Users watch a sample through this door while an ultrasonic probe works behind it. In mm, from the centre of the cabinet's opening, seen from the front:

- Close flat on the steel front round an opening 238 wide and 326 high with 14 corners. Behind it is a recess 8 deep.
- Two detent hinges on the left press it shut with 0.7 N m each, about an axis at x −125. Their door leaves, 36 high, lie on its front and are tapped M4 at x −113, heights ±107 and ±133. The fixed leaves end at x −126.5.
- A bow handle is tapped M4 at x 114, heights ±60. Its feet are 14 wide and 9 high.
- Screws come from behind, with heads 8 across and 3.1 high.
- Help to keep noise below 75 dB(A) at 1 m. The steel walls weigh 9.4 kg/m².
- Cleaned with soapy water only.
- 1,500 a year, without tooling.

Seeing the sample calls for a clear sheet, and keeping noise in calls for a heavy one. I take 6 mm acrylic: 6 × 1.19 = 7.1 kg/m². At 3 mm it would weigh half and let through about 6 dB more.

It is a flat laser-cut plate, 242 × 330 mm, so it laps the opening by 2 mm all round. The screw heads fall inside the opening and sink into the recess, and the plate can lie flat on the steel. Laser cutting leaves stress at the edges, so the plate is annealed afterwards to keep cracks from starting at the six 4.5 mm holes.

The handle's feet end level with the door's edge, which would leave under 5 mm of acrylic beside the screw holes. A tab, 146 mm high, adds 11 mm there.

Opening takes 1.4 N m / 0.239 m = 5.9 N. At the hinge screws that is 5.9 × 227 = 1,340 N mm. If only the sheet under the two leaves carries it, the stress is about 4 N/mm².

CAD program (CadQuery, mm):

```python
"""Door, seen from the front: y is up and z = 0 is its back.

x = 0 is the cabinet's middle, 4 mm to the right of the opening's centre.
"""

import cadquery as cq

CLEAR = {3: 3.4, 4: 4.5, 5: 5.5}
DOOR_LEFT = -125
DOOR_W = 242
DOOR_H = 330
DOOR_T = 6
DOOR_R = 12
TAB_OUT = 11
TAB_H = 146
HINGE_X = -129
LEAF_HOLE = 12
HINGE_ZS, LEAF_HOLES = (-120, 120), (-13, 13)
HINGE_SCREWS = [z + dz for z in HINGE_ZS for dz in LEAF_HOLES]
HANDLE_X = 110
HANDLE_SPAN = 120

edge = DOOR_LEFT + DOOR_W
tab = (
    cq.Workplane("XY")
    .box(2 * TAB_OUT, TAB_H, DOOR_T, centered=(True, True, False))
    .edges("|Z")
    .fillet(TAB_OUT - 3)
    .translate((edge, 0, 0))
)
screws = [(HINGE_X + LEAF_HOLE, z) for z in HINGE_SCREWS]
screws += [(HANDLE_X, s * HANDLE_SPAN / 2) for s in (-1, 1)]

result = (
    cq.Workplane("XY")
    .box(DOOR_W, DOOR_H, DOOR_T, centered=(True, True, False))
    .edges("|Z")
    .fillet(DOOR_R)
    .translate((edge - DOOR_W / 2, 0, 0))
    .union(tab)
    # inner corners where the tab meets the door
    .edges("|Z")
    .edges(cq.selectors.BoxSelector((edge - 1, -TAB_H / 2 - 1, -1), (edge + 1, TAB_H / 2 + 1, DOOR_T + 1)))
    .fillet(2)
    .faces(">Z")
    .workplane(origin=(0, 0, 0))
    .pushPoints(screws)
    .hole(CLEAR[4])
)
```
